In a camera gimbal, one part links the roll motor to the tilt motor and also meets the end stops. Datum: the crossing of the roll axis (y, rear positive) and the tilt axis (x), z up.
- The roll motor's turning face is at y = 48, facing forward. The tilt motor's fixed face is at x = −42.5, and the motor extends toward +x. Both are 35 mm across, with four M3 on a 20 mm circle and a hollow shaft for leads.
- Roll stop: a fixed pin, 5 mm across flats, 28.8 mm above the roll axis, reaching forward to y = 46. Stop between 45° and 50° each way.
- Tilt stop: a like pin on the camera, 21 mm from the tilt axis and passing the part's plane; with the camera level it stands 97° from rearward, measured over the top. Stop at 30 to 35° up and 120 to 125° down.
- It carries 0.24 kg, centred near the datum, at up to 12.7 g.
- Outdoors under a hood; 120 a year.

Two motor faces at right angles call for an angle bracket. Cut from 2.5 mm 5052, which folds without cracking, it needs one bend and no machining.

Both plates are 32 mm wide with round ends, and have a 7 mm hole for the leads. In the hardest landing 30 N acts 47 mm in front of the rear plate and twists it: 3 × 1,410 / (32 × 2.5²) = 21 MPa.

The plate's own edge serves as a stop. The upper edge lies 16 mm above the roll axis and meets the fixed pin at 50°, or at 49° on a corner of its hexagon, where 28.8 × cos 50° = 18.5 mm, the edge plus half the pin. Contact is 22 mm along the edge from its middle, above the axis. On the left the plate is long enough; on the right an ear extends the edge to 27 mm.

For tilt, the side plate's upper edge stops the pin at 33 to 35° up, as its hexagon happens to stand. A second ear, 6 mm wide, reaches 24 mm from the tilt axis, forward and down, and stops it at 124 to 125° down.

The part in CadQuery (millimetres):

```python
"""Roll arm. Built round the point where roll and tilt cross."""

import math
import cadquery as cq

THICK = 2.5
CLEAR_M3 = 3.4
SERVO_H = 20
SMALL_SERVO = (35, 7, 10)
TILT_Y = -24
YOKE_BACK = 44
CABLE_HOLE = 7
CAMERA_SIZE = (66, 24, 48)
CAMERA_X = 21
CRADLE_GAP = 8
CRADLE_LEFT = CAMERA_X - CAMERA_SIZE[0] / 2 - CRADLE_GAP - THICK
ROLL_ARM_W, ROLL_ARM_X, ROLL_ARM_Y = 32, CRADLE_LEFT - SERVO_H, YOKE_BACK - SERVO_H - TILT_Y
TILT_RANGE = (-120, 30)
OVERRUN = 5
STOP_PIN = (5, 22)
TILT_STOP_R = 21
EAR_W = 6
ROLL_EAR = 27
TILT_EAR = 24
TILT_STOP_TURN = math.degrees(math.asin((ROLL_ARM_W + STOP_PIN[0]) / 2 / TILT_STOP_R)) + TILT_RANGE[1] + OVERRUN
TILT_EAR_TURN = TILT_STOP_TURN - TILT_RANGE[0] + OVERRUN + math.degrees(math.asin((EAR_W + STOP_PIN[0]) / 2 / TILT_STOP_R))

TILT_FACE = cq.Plane((ROLL_ARM_X, 0, 0), (0, 1, 0), (1, 0, 0))
ARM_FACE = cq.Plane((0, ROLL_ARM_Y - THICK, 0), (1, 0, 0), (0, -1, 0))

start = ROLL_ARM_X + THICK

# Roll plate with its stop ear
roll_plate = (
    cq.Workplane(ARM_FACE)
    .circle(ROLL_ARM_W / 2)
    .extrude(-THICK)
    .moveTo(start / 2, 0)
    .rect(-start, ROLL_ARM_W)
    .extrude(-THICK)
    .moveTo(ROLL_EAR / 2, (ROLL_ARM_W - EAR_W) / 2)
    .rect(ROLL_EAR, EAR_W)
    .extrude(-THICK)
)

# A flange folded on a radius of one thickness
bend_y = ROLL_ARM_Y - 2 * THICK
diagonal = THICK * math.sqrt(0.5)
flange = (
    cq.Workplane("XY")
    .moveTo(start, ROLL_ARM_Y)
    .threePointArc((start - 2 * diagonal, bend_y + 2 * diagonal), (start - 2 * THICK, bend_y))
    .lineTo(start - 2 * THICK, 0)
    .lineTo(start - THICK, 0)
    .lineTo(start - THICK, bend_y)
    .threePointArc((start - diagonal, bend_y + diagonal), (start, ROLL_ARM_Y - THICK))
    .close()
    .extrude(ROLL_ARM_W / 2, both=True)
)

# Round end of the flange, and the tilt stop ear
round_end = cq.Workplane(TILT_FACE).circle(ROLL_ARM_W / 2).extrude(-THICK)
tilt_ear = (
    cq.Workplane(TILT_FACE)
    .transformed(rotate=(0, 0, TILT_EAR_TURN))
    .moveTo(TILT_EAR / 2, 0)
    .rect(TILT_EAR, EAR_W)
    .extrude(-THICK)
)

arm = roll_plate.union(flange).union(round_end).union(tilt_ear)

# Servo bolts and cable hole in both faces
for face in ARM_FACE, TILT_FACE:
    bolts = cq.Workplane(face).polarArray(SMALL_SERVO[2], 45, 360, 4).circle(CLEAR_M3 / 2).extrude(-THICK)
    cable = cq.Workplane(face).circle(CABLE_HOLE / 2).extrude(-THICK)
    arm = arm.cut(bolts).cut(cable)

result = arm
```
